Inside a dispenser's sleeve, one piece locks the dose setting and stops the upward stroke. Depths run inward from the sleeve's flat outer face, heights from the clamping screw's axis.

- Track: scallops 10.4 mm wide at 1.258 mm pitch, 2 to 2.45 mm deep, between smooth rails 2.5 mm deep that reach 7 mm each side of centre.
- Slot through the track: 4.4 mm wide. A pointer fills it up to 4.7 mm. At the smallest dose it ends at 9 mm, where the piece must stop after 0.3 mm of overrun.
- Screw: M4 × 16 hexagon, head 7 × 2.8 mm, end 12 mm outside the face, held against 120 N·mm.
- Stop ring: its underside, from 2.9 mm deep, must be met at height 8.9 mm.
- Jacket: 8.4 mm deep. Releasing moves the piece 1.4 mm inward.

Lifting loads it with about 5 N, a hard pull against the stop with up to 30 N. Autoclave, 121 °C. Annual quantity 20,000.

A clamp that only rubbed could slip once the plastic relaxes in the autoclave, so this piece locks by shape. Four teeth, 0.45 mm high, fit the scallops. Under a 30 N pull their flanks push inward with at most 30·0.63/0.45 = 42 N, which the clamp must still hold.

I mould it in PP-GF30, which creeps less than plain PP, round the screw's head. The hexagon then cannot turn, and no loose part is needed. The head lies flush with the inner face, 6.8 mm deep. Released by 1.4 mm, the piece still clears the jacket by 0.2 mm.

The body is 13.6 mm wide and stays 0.05 mm off the rails when clamped, so the teeth seat first. Its flat top, 8.9 mm up, meets the stop ring. A tongue 4.2 mm wide runs in the slot and ends at 8.7 mm, which gives the overrun. Two pockets thin the body above and below the screw's head.

The model, in build123d:

```python
"""Stop segment. Moulded round the screw. Loosened and pushed by the knob, it leans on the rails with one end, which lifts its teeth clear.

The origin is on the screw's axis, 2 mm inside the sleeve's flat outer face; z points out of the sleeve, y up.
"""

from math import pi
from build123d import *

PLAY = 0.2  # a side, between mouldings
DRAFT_ANGLE = 0.7
BORE = 4.5
STROKE = round(1000 / (pi * BORE**2 / 4), 1)
DIVISION = STROKE / 50
LIFT = STROKE + PLAY  # of the sleeve: the piston's head has end play
STOP_Z = 152
SLEEVE_Z = 69
TRACK_Y, TRACK_W, TOOTH_H, RAIL_Y, RAIL_W = -14.4, 10.4, 0.45, -13.9, 14  # scallops between two smooth rails
SLOT_W = 4.4
POINTER_Z = 11
SEGMENT_T, SEGMENT_FLOOR, SEGMENT_DOWN, SEGMENT_TEETH = 4.8, 2, 8.3, 4
TONGUE_W = SLOT_W - PLAY
TONGUE_H = 1.9
TONGUE_DOWN = 4.7
TONGUE_UP = 8.7
SCREW_D = 4
SCREW_L = 16
SCREW_AF = 7
SCREW_HEAD = 2.8


def rod(d, start, end):
    return Solid.make_cylinder(d / 2, abs(end - start), Plane.XY.offset(min(start, end)))


def bar(xs, ys, zs):
    return Solid.make_box(*(abs(b - a) for a, b in (xs, ys, zs)), Plane((min(xs), min(ys), min(zs))))


def rib(xs, ys, root, tip):
    """A flat rib or core with draft, xs by ys at its root."""
    with BuildPart() as body:
        with BuildSketch(Plane.XY.offset(root)):
            with Locations((sum(xs) / 2, sum(ys) / 2)):
                Rectangle(abs(xs[1] - xs[0]), abs(ys[1] - ys[0]))
        extrude(amount=tip - root, taper=DRAFT_ANGLE)
    return body.part


def scallops(first, count, root):
    """The track's teeth, one to a division, as (y, z) corners."""
    return [(root + TOOTH_H * (k % 2), first + k * DIVISION / 2) for k in range(2 * count + 1)]


SCREW_SEAT = Pos(0, 0, -SEGMENT_FLOOR) * Rot(0, 180, 0)


def make_lock_screw():
    with BuildPart() as screw:
        with BuildSketch():
            RegularPolygon(SCREW_AF / 2, 6, major_radius=False)
        extrude(amount=SCREW_HEAD)
        add(rod(SCREW_D, -SCREW_L, 0))
    return screw.part


top, face = STOP_Z - LIFT - SLEEVE_Z - POINTER_Z, TRACK_Y - RAIL_Y - 0.05
teeth = [(z, -y) for y, z in scallops(-(SEGMENT_TEETH + 1) * DIVISION / 2, SEGMENT_TEETH + 1, 0)[1:-1]]
with BuildPart() as segment:
    with BuildSketch(Plane.YZ):
        Polygon((0.3 - SEGMENT_DOWN, face), (top, face), (top, 0.8 - SEGMENT_T), (TONGUE_DOWN, -SEGMENT_T), (-TONGUE_DOWN, -SEGMENT_T),
                (-SEGMENT_DOWN, 0.8 - SEGMENT_T), (-SEGMENT_DOWN, face - 0.3), align=None)
    extrude(amount=RAIL_W / 2 - PLAY, both=True)
    with BuildSketch(Plane.YZ):
        Polygon(*teeth, (teeth[-1][0], -1), (teeth[0][0], -1), align=None)
    extrude(amount=TRACK_W / 2 - PLAY, both=True)
    add(bar((-TONGUE_W / 2, TONGUE_W / 2), (TONGUE_DOWN + PLAY, TONGUE_UP), (face, TONGUE_H)))  # runs in the slot
    add([rib((-4.8, 4.8), ys, -SEGMENT_T, -SEGMENT_FLOOR - 0.3) for ys in ((5.2, top - 1.6), (1.4 - SEGMENT_DOWN, -5.2))], mode=Mode.SUBTRACT)
    add(SCREW_SEAT * make_lock_screw(), mode=Mode.SUBTRACT)

result = segment.part
```
